An arm slides inside a boom on eight bronze pads, and its play up and down has to be set at assembly and again as the pads wear. This part goes behind a pad to do that.

Datum: the pad's corner edge, at the middle of its length. The pad's back is flat, 75 mm wide from that edge and 200 mm long. Two M12 screws enter it 48 mm from the edge, 65 mm either side of the middle. Between them, also 48 mm in, sits a grease nipple, which a gun's coupler of about 20 mm must reach from outside the boom.

Between this part and the pad's back lies one leg of a corner shim, about 2 mm thick, which sets the play sideways. Welded booms vary, so the space left to fill is about 2 mm but never quite the same. One pad presses with up to 210 kN. Grease and water are both present. Yearly: 48, plus spares.

The thickness cannot be known before the arm is in its boom, so this has to be a flat piece that the shop can cut from whatever sheet fits. I draw it at 2 mm and change only that number.

It covers the pad's whole back, 75 × 200 mm. Spread over that area less the holes, 210 kN is 15 MPa, which soft sheet steel carries without yielding. A smaller shim would leave the bronze unsupported at its edges.

The sheet is galvanised DX51D, laser-cut. It comes protected against water and needs no paint, whose thickness would upset the setting and creep under load.

Two 13.5 mm holes clear the M12 screws and keep the shim in place. A 24 mm hole between them lets the grease coupler through. All three are closed holes, so to change the shim the screws must come out, and the nipple too, which stands about 10 mm proud of the pad's back; open slots would save that but would cost bearing area.

The model, in build123d:

```python
"""Pad shim."""

from functools import cache
from build123d import *

SIDES = (1, -1)  # left, right
CLEAR = {3: 3.2, 6: 6.6, 10: 11, 12: 13.5, 16: 17.5, 20: 22, 24: 26}
PAD_L = 200
PAD_LEG = 75
PAD_BOLT_IN = 48
PAD_BOLT_PITCH = 130
SHIM_T = 2
GREASE_HOLE = 24
CUT = Mode.SUBTRACT


def holes(d, points, mode=CUT):
    with Locations(*points):
        Circle(d / 2, mode=mode)


PAD_SCREWS = [(PAD_BOLT_IN, s * PAD_BOLT_PITCH / 2) for s in SIDES]


def shim_holes(mode=CUT):
    holes(CLEAR[12], PAD_SCREWS, mode)
    holes(GREASE_HOLE, [(PAD_BOLT_IN, 0)], mode)


@cache
def make_pad_shim():
    """Its thickness is chosen to set the arm's play up and down, and again as the pad wears."""
    with BuildPart() as part:
        with BuildSketch():
            Rectangle(PAD_LEG, PAD_L, align=(Align.MIN, Align.CENTER))
            shim_holes()
        extrude(amount=SHIM_T)
    return part.part


result = make_pad_shim()
```
